Two ball screw support bearings in an electric cylinder must be held in their seat by their outer rings, and the same part carries the rubber buffer that ends the stroke. From the bearings' front face as datum: the outer rings are Ø32, and the turning inner rings are Ø22 and end flush with them. The seat's rim lies 0.3 mm lower, in a recess of Ø51.3, with four M4 threads evenly spaced on a Ø39 circle. The screw, Ø16, turns through the middle. The buffer, 42 × 20 × 24 mm, is glued on in front. The screw pulls forward with up to 4 kN, and the buffer may press back with 11.5 kN. Air passes through two Ø3 holes in the seat, 22.5 mm either side of the axis, each midway between two threads. Indoors; 600 are needed a year.

Thrust of 4 kN on a part this flat calls for steel. It is turned from C45, 4 mm thick and Ø51, countersunk in a jig and blackened.

It may touch the outer rings only. Its underside is relieved by 0.5 mm inside Ø27, so the inner rings turn freely below it. The 0.3 mm gap at the rim stays open, and the screws' force goes into the bearings.

Each M4 carries 1 kN at peak, or 114 MPa on its 8.8 mm². The heads lie partly under the buffer, so they are countersunk flush.

A collar Ø19.9, 1.5 mm high, centres the buffer while the glue sets. The bore is 17 mm and clears the screw by 0.5 mm all round. Two Ø3 holes continue the airways, right at the buffer's edge.

The model, in CadQuery:

```python
"""Clamp ring. Holds the support bearings' outer rings, and carries the rear buffer on its collar."""

import cadquery as cq

LEAD_IN = 0.5
CLEARANCE = {3: 3.4, 4: 4.5, 5: 5.5, 6: 6.6, 8: 9.0, 10: 11.0}
SINK = 2.24  # ISO 10642 head, in diameters
RING_RELIEF = 0.5
THRUST_RELIEF_D = 27
CLAMP_D = 51
CLAMP_BORE = 17
CLAMP_T = 4
CLAMP_PCD = 39
CLAMP_SCREW = 4
AIRWAY_D = 3
AIRWAYS = [(-22.5, 0), (22.5, 0)]
BUFFER_BORE = 20
COLLAR_H = 1.5
GLUE_PLAY = 0.1

ring = (
    cq.Workplane("XY")
    .circle(CLAMP_D / 2)
    .extrude(CLAMP_T)
    .edges("<Z")
    .chamfer(LEAD_IN)
    .edges(">Z")
    .chamfer(0.2)
    .faces(">Z")
    .workplane()
    .circle((BUFFER_BORE - GLUE_PLAY) / 2)
    .extrude(COLLAR_H)
    .edges(">Z")
    .chamfer(0.3)
    .faces(">Z")
    .workplane()
    .hole(CLAMP_BORE)
    .faces("<Z")
    .workplane()
    .circle(THRUST_RELIEF_D / 2)
    .cutBlind(-RING_RELIEF)
)

ring = (
    ring.faces(">Z")
    .workplane(offset=-COLLAR_H)
    .polarArray(CLAMP_PCD / 2, 45, 360, 4)
    .cskHole(CLEARANCE[CLAMP_SCREW], SINK * CLAMP_SCREW, 90)
    .faces(">Z")
    .workplane()
    .pushPoints(AIRWAYS)
    .hole(AIRWAY_D)
)

result = ring
```
